A therapy trainer is tipped onto two small wheels and rolled through homes. This part keeps a wheel on its axle.

- Datum: the axle's outer end face, 12 mm across with a 0.5 mm chamfer and an M6 thread 14 mm deep.
- The wheel, 70 mm across and 22 mm wide, turns freely on the axle with a 12.2 mm bore. Its outer face lies 0.5 mm behind the datum and is flat out to 40 mm diameter; a recess follows.
- The wheel must not come off under 160 N sideways, half the trainer's weight.
- It must not clamp the wheel.
- It passes door frames and bare feet, so nothing sharp may stand out.
- Indoor use, wiped with disinfectant.
- 400 a year.

The cap has to overlap the wheel's bore without clamping the wheel. A plain disc does this: it seats on the axle's end, and the 0.5 mm step leaves the wheel free.

At 38 mm across it stays on the flat of the wheel's hub and covers the bore by (38 − 12.2)/2 = 12.9 mm all round. It is 4 mm thick, so an M6 × 12 screw still has 8 mm in the axle. The 6.6 mm hole clears that screw.

Outside, a bevel runs from a 1.5 mm rim to a flat 26 mm across. The edge that meets a door frame is therefore low, and the screw head has a flat seat. Left unbroken, the rim's two corners would stand 0.5 and 2 mm proud of the wheel's face, sharp where a bare foot can meet them. Both therefore have a 0.5 mm radius, turned before parting; the radii take 0.5 and 0.33 mm of the 1.5 mm rim and leave 0.67 mm of it straight.

Everything is concentric, so the part is turned, drilled and parted from free-cutting bar in one chucking. Zinc plating protects it against wet wiping.

CAD program (FreeCAD, mm):

```python
"""Wheel cap."""

import FreeCAD as App
import Part
from FreeCAD import Vector

HUB_CAP_D, HUB_CAP_T, HUB_CAP_FLAT, HUB_CAP_RIM, HUB_CAP_EDGE_R = 38, 4, 26, 1.5, 0.5

WHEEL_CAP = [(3.3, 0), (HUB_CAP_D / 2, 0), (HUB_CAP_D / 2, HUB_CAP_RIM), (HUB_CAP_FLAT / 2, HUB_CAP_T), (3.3, HUB_CAP_T)]

section = Part.Face(Part.makePolygon([Vector(r, 0, z) for r, z in WHEEL_CAP + WHEEL_CAP[:1]]))
p = section.revolve(Vector(0, 0, 0), Vector(0, 0, 1), 360)
rim = [e for e in p.Edges if isinstance(e.Curve, Part.Circle) and e.Curve.Radius > HUB_CAP_D / 2 - 0.1]
p = p.makeFillet(HUB_CAP_EDGE_R, rim)  # both corners of the rim, for bare feet

result = p
Part.show(result)
```
